Two joints of a robot arm each need a short shaft that brings a belt pulley's torque, 5.8 N m at peak and 3,750 rpm, into a strain wave reducer. Measured outward from the reducer's input face, the wave generator's hub lies from 0 to −20 mm, with a 14 mm bore and a 5 × 5 × 14 key, and is to be drawn tight by an M5 screw and washer; two 25 × 37 × 7 mm bearings start at 6 and 17.5 mm; the pulley's hub, bored 25 mm, rests on the shaft's end at 26.5 mm with three M4 screws on a 16 mm circle and a 4 mm pin between two of them. The inner end runs in grease, and 120 shafts are needed a year.

Bearings and pulley must run true to each other, so the shaft is turned from C45 and its seats are ground; the keyseat and end holes are milled.

A collar, 28.5 mm across and 6 mm thick, separates the two sides. The wave generator is drawn against its inner face and the first bearing stands against its outer one. The inner end is 19.5 mm long, half a millimetre shorter than the hub, so the washer presses on the hub and not on the shaft.

The bearing seat is 25.01 mm for a light grip. Beyond the second bearing it drops to 24.97 mm, so the pulley slips on and is still centred.

The weakest place is the keyseat, 3 mm deep, over the M5 thread. Counting only the 8 mm round inside the keyseat's floor, less the thread, the peak torque gives about 68 MPa in shear; normalised C45 yields in shear at about 175 MPa. The pulley's pin hole is 7 mm deep, so a 10 mm pin stands out.

The model, in CadQuery:

```python
"""Input shaft."""

import math
import cadquery as cq

PITCH = {3: 0.5, 4: 0.7, 5: 0.8, 6: 1, 8: 1.25, 10: 1.5, 16: 2}
CORE = {3: 2.5, 4: 3.3, 5: 4.2, 6: 5, 8: 6.8}
END_SCREW = {5: 10, 3: 6}
KEY_RISE = {3: 1.2, 4: 1.5, 5: 2, 6: 2.5}  # DIN 6885: how far a key stands over its shaft
LEAD = 0.5  # lead-in chamfer of seats, pilots and shaft ends
SLIP = 0.03  # off the diameter of a pilot
TIGHT = 0.02  # off a keyseat's width (P9)
GRIP = 0.01  # on a shaft's bearing seat (k5 to m5); all outer rings slide in H7


def sin(a):
    return math.sin(math.radians(a))


def cos(a):
    return math.cos(math.radians(a))


def ring(d, count, start=0):
    return [(d / 2 * cos(start + 360 * k / count), d / 2 * sin(start + 360 * k / count)) for k in range(count)]


BEARING_BORE, BEARING_WIDTH = 25, 7  # 6805
FIRST, GAP = 6, 4.5
COLLAR, WAVE, WAVE_END, END = 28.5, 14, 19.5, 5
KEY_W, KEY_LENGTH, KEY_SHAFT, KEY_Z = 5, 14, 14, -10
HUB_SCREW, HUB_LENGTH, HUB_COUNT, HUB_CIRCLE, HUB_PIN, HUB_PIN_L = 4, 10, 3, 16, 4, 10
CAP_LIP = 1
BELL_CLEAR = 1
PILOT_LEAD = 0.3


def pressed(d):
    """The reamed hole that grips a pin."""
    return d - round(0.002 * d + 0.008, 2)


def tapped(places, m, depth):
    """A blind thread, drilled 2.5 pitches deeper."""
    return places.cboreHole(CORE[m], m, depth, depth + 2.5 * PITCH[m])


def turned(outline):
    """Revolves (diameter, z) corners about z."""
    return cq.Workplane("XZ").polyline([(d / 2, z) for d, z in outline]).close().revolve(360, (0, 0, 0), (0, 1, 0))


last_bearing = FIRST + 2 * BEARING_WIDTH + GAP
shaft_end = last_bearing + CAP_LIP + BELL_CLEAR


def shaft_section():
    wave, seat, spigot, step, end = WAVE - 0.01, BEARING_BORE + GRIP, BEARING_BORE - SLIP, last_bearing, shaft_end
    return [(wave - 2 * LEAD, -WAVE_END), (wave, LEAD - WAVE_END), (wave, 0), (COLLAR, 0), (COLLAR, FIRST), (seat, FIRST),
            (seat, step - 0.3), (spigot, step), (spigot, end - PILOT_LEAD), (spigot - 2 * PILOT_LEAD, end)]


def hub_screws():
    return ring(HUB_CIRCLE, HUB_COUNT)


def hub_pin():
    """Between two of the screws. It stands its own diameter out of the shaft."""
    return ring(HUB_CIRCLE, 1, 180 / HUB_COUNT)


def keyseat():
    """A keyseat on the +x side, from its floor outward."""
    floor = KEY_SHAFT / 2 + KEY_RISE[KEY_W] - KEY_W
    return cq.Workplane("YZ", origin=(floor, 0, KEY_Z)).slot2D(KEY_LENGTH, KEY_W - TIGHT, 90).extrude(KEY_W)


outline = shaft_section()

p = turned([(0, outline[0][1]), *outline, (0, outline[-1][1])])
p = p.cut(keyseat())
p = tapped(p.faces("<Z").workplane(origin=(0, 0, 0)), END, END_SCREW[END])
p = tapped(p.faces(">Z").workplane(origin=(0, 0, 0)).pushPoints(hub_screws()), HUB_SCREW, HUB_LENGTH)
p = p.faces(">Z").workplane(origin=(0, 0, 0)).pushPoints(hub_pin()).hole(pressed(HUB_PIN), HUB_PIN_L - HUB_PIN + 1)

result = p
```
